This door closes the front of a cabinet, 940 mm wide and 2,150 high, and lets no cooling air in through vents. 200 a year.

Positions are from the middle of the door's foot, seen from the front. Corner covers stand 20.5 mm behind its face.
- Hinges: axis 461 right, 8.5 behind the face; their lugs are welded to the back with their undersides at heights 274, 1,089 and 2,064.
- Handle: a 20 mm boss at 434 left, 1,098 up, with M5 screws 40 and 75 below it.
- Touchscreen: bezel 278 × 218 centred 1,510 up. It stays on the cabinet when the door opens.
- Status light: diffuser 777 × 24.5 centred 10 right, 65 up, with M6 studs 405 to either side.
- Earthing: M6 stud at 395 right, 960 up.
- A 22 kg decorative skin is bonded to the face; its own M6 stud comes through at 395 right, 1,000 up.

People handle the edges daily.

A flat sheet this tall would flop, so the door is a pan: 1.5 mm DC01 steel with a 13.5 mm flange on all four sides. That leaves 7 mm to the corner covers. The pan weighs about 24 kg; 2 mm sheet would add 8 kg to hinges that already carry the skin.

The screen window is 290 × 230 mm, 6 mm clear of the bezel all round, because screen and door are located by different parts. The light slot is 780 × 26 mm. The handle has a 20.5 mm hole and two of 6 mm. Three 6 mm holes take pressed-in studs, and a 9 mm hole is for the skin's stud. The flange at the root of an M6 weld stud is 7.5 mm across, 0.5 mm more than a 7 mm hole, in which the skin would not lie flat; 9 mm clears it by 0.75 mm all round. The nut is only 10 mm across its flats, so a toothed washer 14 mm across goes under it to span the hole and bite through the paint.

The blank is laser-cut, which needs no tooling. All four folds share a 3 mm inside radius, and the flanges stop 4.5 mm short of the corners so that they fold freely. Cut edges are brushed to a 0.3 mm break while flat. Powder coating follows the welding.

The part in FreeCAD (millimetres):

```python
"""Front door. TOP, BOTTOM and the heights named _Z are from the floor, 140 below the door's foot; the solid's origin is the middle of its face."""

import math

import FreeCAD as App
import Part
from FreeCAD import Vector

WIDTH = 940
TOP = 2290
BOTTOM = 140
HEIGHT, MID = TOP - BOTTOM, (TOP + BOTTOM) / 2
SHEET = 1.5
EDGE = 0.3  # break on the cut edges of the outer sheets, brushed in the flat
M5_CLEAR = 6
SKIN_STUD_HOLE = 9  # clears the 7.5 flange at the weld stud's root; a washer of 14 spans it
DOOR_T = 13.5
DOOR_R = 3
WINDOW = (290, 230)
WINDOW_Z = 1650
LIGHT = (780, 26)
LIGHT_X = 10
LIGHT_Z = 205
LIGHT_STUDS = 810
LATCH_X = -434
LATCH_Z = 1238
HANDLE_SCREWS = (-40, -75)
HANDLE_HOLE, STUD_D = 20.5, 6
EARTH_X, EARTH_Z, SKIN_EARTH_Z = 395, 1100, 1140

X, Y, Z = Vector(1, 0, 0), Vector(0, 1, 0), Vector(0, 0, 1)


def trough(across, along, w, h, t, r, length):
    """Folded sheet with two flanges towards +y, centred on the origin; r is the inside radius."""
    outer = r + t
    bend = w / 2 - outer
    s = math.sqrt(0.5)

    def at(u, v):
        return across * u + Y * v - along * (length / 2)

    profile = [
        Part.LineSegment(at(-w / 2, h), at(-w / 2, outer)),
        Part.Arc(
            at(-w / 2, outer),
            at(-bend - outer * s, outer - outer * s),
            at(-bend, 0),
        ),
        Part.LineSegment(at(-bend, 0), at(bend, 0)),
        Part.Arc(
            at(bend, 0),
            at(bend + outer * s, outer - outer * s),
            at(w / 2, outer),
        ),
        Part.LineSegment(at(w / 2, outer), at(w / 2, h)),
        Part.LineSegment(at(w / 2, h), at(w / 2 - t, h)),
        Part.LineSegment(at(w / 2 - t, h), at(w / 2 - t, outer)),
        Part.Arc(
            at(w / 2 - t, outer),
            at(bend + r * s, outer - r * s),
            at(bend, t),
        ),
        Part.LineSegment(at(bend, t), at(-bend, t)),
        Part.Arc(
            at(-bend, t),
            at(-bend - r * s, outer - r * s),
            at(-w / 2 + t, outer),
        ),
        Part.LineSegment(at(-w / 2 + t, outer), at(-w / 2 + t, h)),
        Part.LineSegment(at(-w / 2 + t, h), at(-w / 2, h)),
    ]
    wire = Part.Wire([p.toShape() for p in profile])
    return Part.Face(wire).extrude(along * length)


def brushed(sheet, along, depth, edge):
    """Breaks the edges of a sheet's cut faces on both sides."""
    cut = [
        f
        for f in sheet.Faces
        if f.CenterOfMass.y > depth - 0.001
        or abs(f.normalAt(0, 0).dot(along)) > 0.999
    ]
    edges = [e for f in cut for e in f.Edges if abs(e.Length - SHEET) > 0.001]
    return sheet.makeChamfer(edge, edges)


def rect(w, h, x, y, z):
    return Part.makePolygon(
        [
            Vector(x - w / 2, y, z - h / 2),
            Vector(x + w / 2, y, z - h / 2),
            Vector(x + w / 2, y, z + h / 2),
            Vector(x - w / 2, y, z + h / 2),
            Vector(x - w / 2, y, z - h / 2),
        ]
    )


def opening(size, x, z, edge):
    """What a window takes out of the sheet, with the breaks on both its rims."""
    w, h = size
    rim = Part.makeLoft(
        [rect(w + 2 * edge, h + 2 * edge, x, 0, z), rect(w, h, x, edge, z)],
        True,
        True,
    )
    hole = Part.makeBox(w, SHEET, h, Vector(x - w / 2, 0, z - h / 2))
    return hole.fuse(rim).fuse(rim.mirror(Vector(0, SHEET / 2, 0), Y))


def pan(w, h, depth, r, edge):
    """A door: its face lies in the XZ plane, four flanges point to +y."""
    gap = 2 * (SHEET + r)
    upright = trough(X, Z, w, depth, SHEET, r, h - gap)
    level = trough(Z, X, h, depth, SHEET, r, w - gap)
    return (
        brushed(upright, Z, depth, edge)
        .fuse(brushed(level, X, depth, edge))
        .removeSplitter()
    )


def holes(diameter, points):
    return [Part.makeCylinder(diameter / 2, SHEET, Vector(x, 0, z), Y) for x, z in points]


latch_z = LATCH_Z - MID
light_z = LIGHT_Z - MID

cuts = (
    holes(HANDLE_HOLE, [(LATCH_X, latch_z)])
    + holes(M5_CLEAR, [(LATCH_X, latch_z + z) for z in HANDLE_SCREWS])
    + holes(STUD_D, [(EARTH_X, EARTH_Z - MID)])
    + [opening(WINDOW, 0, WINDOW_Z - MID, EDGE)]
    + [opening(LIGHT, LIGHT_X, light_z, EDGE)]
    + holes(STUD_D, [(LIGHT_X + s * LIGHT_STUDS / 2, light_z) for s in (-1, 1)])
    + holes(SKIN_STUD_HOLE, [(EARTH_X, SKIN_EARTH_Z - MID)])
)

result = pan(WIDTH, HEIGHT, DOOR_T, DOOR_R, EDGE).cut(cuts)
Part.show(result)
```
